The board for a 390 W push-pull RF stage, 40 V and 15 A, lies on a copper cooling plate of 80 x 127 mm. Each generator has two, so 600 a year. Datum: the plate's centre.

- Two transistors are screwed to the copper at (±16, -14) and pass up through the board. Body 16 mm across, flange 29 x 6.5 with round ends, turned 45°.
- M3 threads for the board at (±35, ±58).
- M4 cap screws with 7.6 mm washers hold the plate to the heat sink at (±35.2, ±42). They must come out with the board in place, so that a failed stage is changed whole.
- All cables come from the left. SMA jacks at (-56, -46) and (-56, 50), legs on a 5.08 mm square. The supply socket has two pegs at y 16.8, x -62.2 and -49.9.
- Keep within x -70 to +44: a wall and a thermal switch stand beyond.

Board and copper should come off the heat sink as one block, and that decides most of the outline. It is a 1.6 mm FR4 board, etched and routed, 105 x 127 mm with 2 mm corners.

On three sides it matches the copper plate. On the left it overhangs by 25 mm to x -65, so the connectors' legs and pegs come through clear of the copper.

Each transistor gets a 17 mm hole joined with a slot of 30 x 7.5 mm at 45°. That is 0.5 mm of clearance all round, so the flange sits on the copper while the leads lie on the board.

Over the cap screws are openings 8 mm wide and 8.5 mm long, just larger than the washers. The two on the right run out to the board's edge. Four 3.2 mm holes take the board's own screws.

The model, in CadQuery:

```python
"""Amplifier board."""

import cadquery as cq

BOARD_T = 1.6
BOARD_HOLE = 3.2
FIN_PITCH = 4.4
SPREADER_W = 80
SPREADER_L = 127
SPREADER_HOLES, COUNTERBORE, AMP_HOLES, AMP_OVERHANG = (16 * FIN_PITCH, 84), (8, 5.5), (70, 116), 25
FET_PITCH = 32
FET_Y = -14
FET_D = 16
FET_FLANGE = (29, 6.5)
AMP_PORT_X = -56
AMP_PORTS = {"drive": -46, "draw": -10, "supply": 20, "out": 50}
FET_SPOTS = [(k * FET_PITCH / 2, FET_Y) for k in (-1, 1)]
AMP_JACKS = [(AMP_PORT_X, AMP_PORTS[port]) for port in ("drive", "out")]


def corners(place, dx, dy):
    x, y = place
    return [(x + i * dx / 2, y + j * dy / 2) for i in (-1, 1) for j in (-1, 1)]


board = (
    cq.Workplane("XY")
    .box(SPREADER_W + AMP_OVERHANG, SPREADER_L, BOARD_T, centered=(True, True, False))
    .translate((-AMP_OVERHANG / 2, 0, 0))
    .edges("|Z")
    .fillet(2)
    .faces(">Z")
    .workplane(origin=(0, 0, 0))
    .pushPoints(FET_SPOTS)
    .circle(FET_D / 2 + 0.5)
    .cutThruAll()
    .pushPoints(FET_SPOTS)
    .slot2D(FET_FLANGE[0] + 1, FET_FLANGE[1] + 1, 45)
    .cutThruAll()
    .rarray(*AMP_HOLES, 2, 2)
    .circle(BOARD_HOLE / 2)
    .cutThruAll()
    .pushPoints([(-SPREADER_HOLES[0] / 2, j * SPREADER_HOLES[1] / 2) for j in (-1, 1)])
    .slot2D(COUNTERBORE[0] + 0.5, COUNTERBORE[0], 90)  # a block comes off the sink whole
    .cutThruAll()
    .pushPoints([(AMP_PORT_X + i * 12.3 / 2, AMP_PORTS["supply"] - 3.2) for i in (-1, 1)])
    .circle(1.5)  # pegs of the supply socket
    .cutThruAll()
    .pushPoints(AMP_JACKS)
    .circle(1.5 / 2)
    .cutThruAll()
    .pushPoints([leg for at in AMP_JACKS for leg in corners(at, 5.08, 5.08)])
    .circle(1.7 / 2)
    .cutThruAll()
)

# the slots on the right run out through the board's edge
notch_x = SPREADER_HOLES[0] / 2 - COUNTERBORE[0] / 2
notch = (
    cq.Workplane("XY")
    .box(SPREADER_W / 2 + 5 - notch_x, COUNTERBORE[0] + 0.5, BOARD_T + 2, centered=(False, True, False))
    .edges("|Z and <X")
    .fillet(COUNTERBORE[0] / 2)
    .translate((notch_x, SPREADER_HOLES[1] / 2, -1))
)

result = board.cut(notch).cut(notch.mirror("XZ"))
```
